- Sheds rain from a wind turbine's hub and smooths the air in front of it. It turns with the hub, at up to 650 rpm.
- Positions run upwind from the hub's back face.
- Hub: a disc 146 mm across at its back, narrowing to 137 mm at 13 mm.
- Five blade roots lie on it, 72° apart, from 10 to 28 mm. Each is 40 mm wide at a radius of 75 mm and widens outwards by 0.4 mm per mm. The blades' broad part begins at a radius of 84 mm.
- The shaft's end stands at 50 mm, on the axis.
- More than 35 mm from the axis, the fixed generator cover stands 21.5 mm behind the hub's back.
- It comes off by hand for service, with no loose fasteners to drop.
- Sun, rain, -30 to +60 °C.
- Each turbine has one: 20,000 a year.

Sunlight and a shape with clips suit a moulding in ASA, which weathers well unpainted. The dome is 152 mm across and 80 mm high, with a 2 mm wall, and clears the shaft's end.

Five notches pass the blade roots with at least 0.8 mm on each side: they have 2.5 mm a side at the dome's rim, and their 3° draft takes 1.7 mm of that by the roots' front. The roots stand out through the dome's slope, so a small peak roofs each notch.

The notches leave five petals that can flex, and each carries a catch that reaches 1.8 mm behind the hub's rim. Spin and heat lift a petal by an estimated 0.5 mm, still to be tested, so the catches should hold. Their holding faces slope at 50°, so that a fingertip frees each without tools. Two ribs inside each petal rest on the hub's rim and stop the cone from going on too far.

The catches are undercuts, so the mould needs a lifter behind each.

The model, in FreeCAD:

```python
"""Nose cone. Dome notched round the tangs, with a peak over each notch. A clip on each petal snaps behind the hub.

z runs upwind from the cone's rim, which stands 4 mm behind the hub's back face."""

import math
import FreeCAD as App
import Part
from FreeCAD import Vector

BLADES = 5
SHOULDER_R = 84
TANG_END, TANG_W, TANG_SLOPE = 75, 40, 0.2
TANG_START = 24.5
TANG_T = 18
CONE_PROFILE = [(76, 0), (72, 15), (65.5, 30), (56.5, 45), (44, 60), (29, 71.5), (15, 77.8), (0, 80)]
PEAK_R, PEAK_RISE, PEAK_BLEND, NOTCH_GAP, PIP_D = 16, 6.5, 2, 2.5, 7
CONE_WALL, CONE_SKIRT, NOTCH_CORNER = 2, 4, 1
CLIP_CATCH, CLIP_ARC, CLIP_SLOPE, CLIP_LAND_L = 1.8, 18, 50, 0.4  # the catches reach further in than spin and heat lift the petals; the hub's taper leads them on, and a fingertip frees each
STOP_RIB_R, STOP_RIB_T, STOP_RIB_ANGLE = 63, 1.2, 12
HUB_R = 73
HUB_T = 29
SEAT_T = 10
HUB_PROFILE = [(HUB_R, 0), (68.5, 13, 2), (48, 21, 20), (24, HUB_T, 4)]  # radius, height, corner
PEAK_Z = CONE_SKIRT + SEAT_T + TANG_T
NOTCH_L = PEAK_Z + 0.3
AXIS = Vector(0, 0, 1)


def half_section(corners):
    """The (r, z) outline of a round piece, through corners (r, z) or (r, z, radius)."""
    points = [Vector(c[0], 0, c[1]) for c in corners]
    bends = []
    for i, (point, corner) in enumerate(zip(points, corners)):
        if len(corner) < 3:
            bends.append((point, point, point))
            continue
        radius = corner[2]
        back = (points[i - 1] - point).normalize()
        ahead = (points[(i + 1) % len(points)] - point).normalize()
        half = back.getAngle(ahead) / 2
        reach = radius / math.tan(half)
        middle = point + (back + ahead).normalize() * (radius / math.sin(half) - radius)
        bends.append((point + back * reach, middle, point + ahead * reach))
    edges = []
    for (start, middle, end), (following, _, _) in zip(bends, bends[1:] + bends[:1]):
        if start != end:
            edges.append(Part.Arc(start, middle, end).toShape())
        edges.append(Part.LineSegment(end, following).toShape())
    return Part.Face(Part.Wire(edges))


def to_axis(contour):
    """The (r, z) outline between a turned contour and its axis."""
    return half_section([(0, contour[0][1]), *contour, (0, contour[-1][1])])


def lean(depth, angle):
    """How far a drafted wall leans over its depth."""
    return depth * math.tan(math.radians(angle))


def around(shape, start=0):
    """A copy of the shape for each blade, turned about the axis."""
    return [shape.rotated(Vector(), AXIS, start + i * 360 / BLADES) for i in range(BLADES)]


def tang_half(r):
    return TANG_W / 2 + TANG_SLOPE * (r - TANG_END)


def dome(inset):
    """The nose cone's outside, or the room inside its wall."""
    (radius, _), (_, height) = CONE_PROFILE[0], CONE_PROFILE[-1]
    points = [Vector(0, -r * (1 - inset / radius), z * (1 - inset / height)) for r, z in CONE_PROFILE]
    curve = Part.BSplineCurve()
    curve.interpolate(Points=points, InitialTangent=Vector(0, 0.18, 1), FinalTangent=Vector(0, 1, 0))
    rest = Part.makePolygon([points[-1], Vector(), points[0]])
    section = Part.Face(Part.Wire([curve.toShape()] + rest.Edges))
    return section.revolve(Vector(), AXIS, 360)


def cone_notch():
    """The wedge round a blade's tang, with drafted sides."""
    start = TANG_START - NOTCH_GAP
    foot = tang_half(start) + NOTCH_GAP
    top = foot - lean(NOTCH_L, 3) * math.hypot(1, TANG_SLOPE)
    corners = [(-TANG_W, 0), (foot, 0), (top, NOTCH_L), (-TANG_W, NOTCH_L), (-TANG_W, 0)]
    section = Part.Face(Part.makePolygon([Vector(x, start, z) for x, z in corners]))
    side = section.extrude(Vector(TANG_SLOPE, 1, 0) * (SHOULDER_R - start))
    edges = [e for e in side.Edges if all(v.X > 0 and v.Z > NOTCH_L - 0.01 for v in e.Vertexes)]
    side = side.makeFillet(NOTCH_CORNER, edges)
    return side.common(side.mirror(Vector(), Vector(1, 0, 0)))


def cone_peaks(inset):
    """The blisters over the notches, or the rooms inside their walls."""
    centre = Vector(TANG_END - PEAK_R, 0, PEAK_Z)
    rise = Vector(0, 0, PEAK_RISE - inset)
    ellipse = Part.Ellipse(centre - Vector(PEAK_R - inset, 0, 0), centre + rise, centre)
    arc = Part.ArcOfEllipse(ellipse, -math.pi / 2, math.pi / 2).toShape()
    section = Part.Face(Part.Wire([arc, Part.LineSegment(centre + rise, centre - rise).toShape()]))
    return around(section.revolve(centre, AXIS, 360), 90)


def cone_stop_ribs():
    """Two ribs in each petal, which seat on the hub's rim"""
    depth = NOTCH_L - CONE_SKIRT - SEAT_T
    sections = []
    for z, inset in ((NOTCH_L + 2 - depth, lean(depth, 0.6)), (NOTCH_L + 2, 0)):
        inner, outer = STOP_RIB_R + inset, HUB_R - inset
        half = (STOP_RIB_T + 0.3) / 2 - inset
        corners = [(inner, -half), (outer, -half), (outer, half), (inner, half), (inner, -half)]
        sections.append(Part.makePolygon([Vector(x, y, z) for x, y in corners]))
    rib = Part.makeLoft(sections, True, True)
    ribs = Part.makeCompound([r for side in (1, -1) for r in around(rib, side * STOP_RIB_ANGLE - 90)])
    hub = to_axis(HUB_PROFILE).revolve(Vector(), AXIS, 360).translated(Vector(0, 0, CONE_SKIRT))
    return ribs.common(dome(CONE_WALL / 2)).cut(hub)


radius, height, catch = CONE_PROFILE[0][0], CONE_PROFILE[-1][1], HUB_R - CLIP_CATCH
slope = [(r, CONE_SKIRT + lean(r - HUB_R, CLIP_SLOPE)) for r in (radius - 1.5, catch)]
barb = [(radius - CONE_WALL, 0.3), (radius - 1, 0.3), *slope, (catch, slope[1][1] - CLIP_LAND_L)]
clip = half_section(barb).revolve(Vector(), AXIS, CLIP_ARC)

cone = dome(0).fuse(cone_peaks(0)).removeSplitter()
cone = cone.makeFillet(PEAK_BLEND, [e for e in cone.Edges if abs(e.Vertexes[0].Z - PEAK_Z) < PEAK_RISE])
cone = cone.cut(dome(CONE_WALL))
cone = cone.cut(around(cone_notch()))
cone = cone.cut(cone_peaks(CONE_WALL))
cone = cone.fuse(cone_stop_ribs())
cone = cone.fuse(around(clip, -90 - CLIP_ARC / 2))
pip = Part.makeCone(PIP_D / 2, PIP_D / 2 - 1.5, 1, Vector(0, 0, height - 0.5))  # pip at the gate
cone = cone.fuse(pip).removeSplitter()

result = cone
Part.show(result)
```
